On top of a robot's forearm, a 4 mm air tube begins its free loop to the tool. Something small has to guide it there, so that the loop always starts at the same place and direction.

The forearm offers a flat painted surface with two M3 threads, 13 mm apart and 6 mm deep. Midway between them is the datum, x through both threads. The surface is the top of one arm of the forearm's fork and only 8 mm wide, 4 mm to each side of x. In the fork's gap beside it the wrist swings. The tube should run parallel to x, close to the surface, and still slide by hand when its loop is adjusted. It must not be pinched or scuffed. Loads are only the tube's own springiness. Students may touch the block, so no sharp screw heads. One per robot, 200 a year.

A tube that slides and must not scuff calls for a slippery plastic, so I mill the block from acetal. At 200 a year a mould for something this small is not worth making.

It measures 22 x 13.5 x 12 mm. The tube's way is a 4.2 mm hole along the full 22 mm, long enough to give the loop its direction. It lies 5 mm from the screws towards the gap and 3.5 mm above the surface. The block so stands out 4.5 mm over the gap, where it clears the wrist by about 1 mm, and 1 mm over the other side. Beside the screws the hole stays straight and whole, with 1.2 mm of plastic towards the screw holes and 1.4 mm outside. Sharp mouths would scuff the tube where it bends into its loop, so both are rounded to 0.5 mm.

The M3 heads sink into counterbores 3.2 mm deep, just below the top. With 8.8 mm left under the heads, a 14 mm screw reaches 5.2 mm into the 6 mm threads. Upright corners are rounded to 0.8 mm, which leaves the ends flat to 0.1 mm beyond the rounded mouths. Larger ones would cut into the mouths.

The part in CadQuery (millimetres):

```python
"""Tube block."""

import cadquery as cq

CLEAR = 3.4
HEAD_ROOM = 6.5
CLIP_L, CLIP_W, CLIP_H, CLIP_SCREWS, CLIP_TUBE = 22, 13.5, 12, 13, (-5, 3.5)  # the white block that leads the air tube
CLIP_MOUTH = 0.5  # rounds both mouths of the tube's way, which would scuff the tube if sharp


def make_tube_block():
    return (
        cq.Workplane("XY")
        .center(0, CLIP_TUBE[0] - 3.5 + CLIP_W / 2)
        .rect(CLIP_L, CLIP_W)
        .extrude(CLIP_H)
        .edges("|Z")
        .fillet(0.8)  # its corners stay clear of the rounded mouths
        .copyWorkplane(cq.Workplane("XY", origin=(0, 0, CLIP_H)))
        .pushPoints([(CLIP_SCREWS / 2, 0), (-CLIP_SCREWS / 2, 0)])
        .cboreHole(CLEAR, HEAD_ROOM, 3.2)
        .copyWorkplane(cq.Workplane("YZ", origin=(CLIP_L / 2, 0, 0)))
        .pushPoints([CLIP_TUBE])
        .hole(4.2)
        .faces("<X or >X")
        .edges("%CIRCLE")
        .fillet(CLIP_MOUTH)
    )


result = make_tube_block()
```
